The head of a reception robot turns on a hollow neck shaft. Design the gear that drives this shaft and also ends its travel.
- Pinion: acetal, module 1.5, 24 teeth, 11 mm wide, 54 mm from the shaft's axis, its underside 1 mm above the shaft's lower end. The shaft must turn at half its speed.
- Shaft: 25 mm in diameter, with a flat 1 mm deep along its lowest 25 mm, which faces the robot's right when the head looks ahead.
- A fixed plate lies 28 mm above the shaft's lower end. Two fixed 6 mm pins hang 12 mm below it on a 53 mm circle, 76 degrees to each side of the front.
- The head must be stopped positively at 63 degrees each way.
- Torque at the shaft: 6 N·m at most.
- The gear is fitted from below and must come off again. 100 a year.

Half speed from 24 teeth means 48 teeth, and module 1.5 then gives the 54 mm centres. At a pitch radius of 36 mm, 6 N·m makes a tooth force of 167 N. The pinion meets 9 mm of the 10 mm face, so that is about 167 / (9 × 1.5 × 0.4) = 31 N/mm² at the root, easy for 6061. Bare aluminium wears acetal faster than smooth steel does, so the teeth are greased. The blank is turned and bored, then hobbed on its bore so that the teeth run true.

For the stop I ream a hole for a pressed 6 mm pin at the front, on the same 53 mm circle as the fixed pins. Two such pins touch when they are 13 degrees apart, and 76 - 13 = 63. The pin takes 6 / 0.0265 = 226 N and is held over the full 10 mm.

A 40 mm hub, 14 mm high, carries an M5 set screw that bears on the shaft's flat. It leaves 3.5 mm to the pin and 4 mm to the plate.

CAD program (CadQuery, mm):

```python
"""Neck gear. Its underside, z = 0, is level with the shaft's lower end; the front is -y, the robot's right -x."""

from math import acos, cos, pi, radians, sin, tan
import cadquery as cq

DOWEL_TIGHT = 0.02
NECK_BEARING = (25, 37, 7)
STOP_PIN, STOP_PCD = (6, 22), 53  # a pin in this gear meets one of the two fixed pins, ISO 2338 m6
MODULE, GEAR_TEETH, GEAR_W, GEAR_HUB, BACKLASH = 1.5, (24, 48), 10, (40, 14), 0.1

GEAR_PIN = (0, -STOP_PCD / 2)


def gear_blank(teeth):
    """Involute teeth of 20 degrees; one points along x."""
    pitch_r = MODULE * teeth / 2
    base, root, tip = pitch_r * cos(radians(20)), pitch_r - 1.25 * MODULE, pitch_r + MODULE
    involute = lambda r: tan(acos(min(1, base / r))) - acos(min(1, base / r))
    flank = [(r, (pi * MODULE / 2 - BACKLASH) / (2 * pitch_r) + involute(pitch_r) - involute(r)) for r in (root, (root + tip) / 2, tip)]
    side = [(r * cos(angle), r * sin(angle)) for r, angle in flank]
    other = [(x, -y) for x, y in side]
    tooth = (
        cq.Workplane("XY")
        .moveTo(*side[0])
        .threePointArc(side[1], side[2])
        .lineTo(*other[2])
        .threePointArc(other[1], other[0])
        .lineTo(root - 1, 0)
        .close()
        .extrude(GEAR_W)
        .val()
    )
    ring = cq.Workplane("XY").polarArray(0, 0, 360, teeth).eachpoint(lambda loc: tooth.moved(loc))
    return cq.Workplane("XY").circle(root + 0.01).extrude(GEAR_W).union(ring)


GEAR_SET = (-GEAR_HUB[0] / 2, 0, GEAR_W + GEAR_HUB[1] / 2)

hub = cq.Workplane("XY").circle(GEAR_HUB[0] / 2).extrude(GEAR_W + GEAR_HUB[1])
bore = cq.Workplane("XY").circle(NECK_BEARING[0] / 2).extrude(GEAR_W + GEAR_HUB[1])
pin_hole = cq.Workplane("XY").center(*GEAR_PIN).circle((STOP_PIN[0] - DOWEL_TIGHT) / 2).extrude(GEAR_W)
set_hole = cq.Workplane("YZ", origin=GEAR_SET).circle(5 / 2).extrude(GEAR_HUB[0] / 2)

gear = gear_blank(GEAR_TEETH[1]).union(hub).cut(bore).cut(pin_hole).cut(set_hole)

result = gear
```
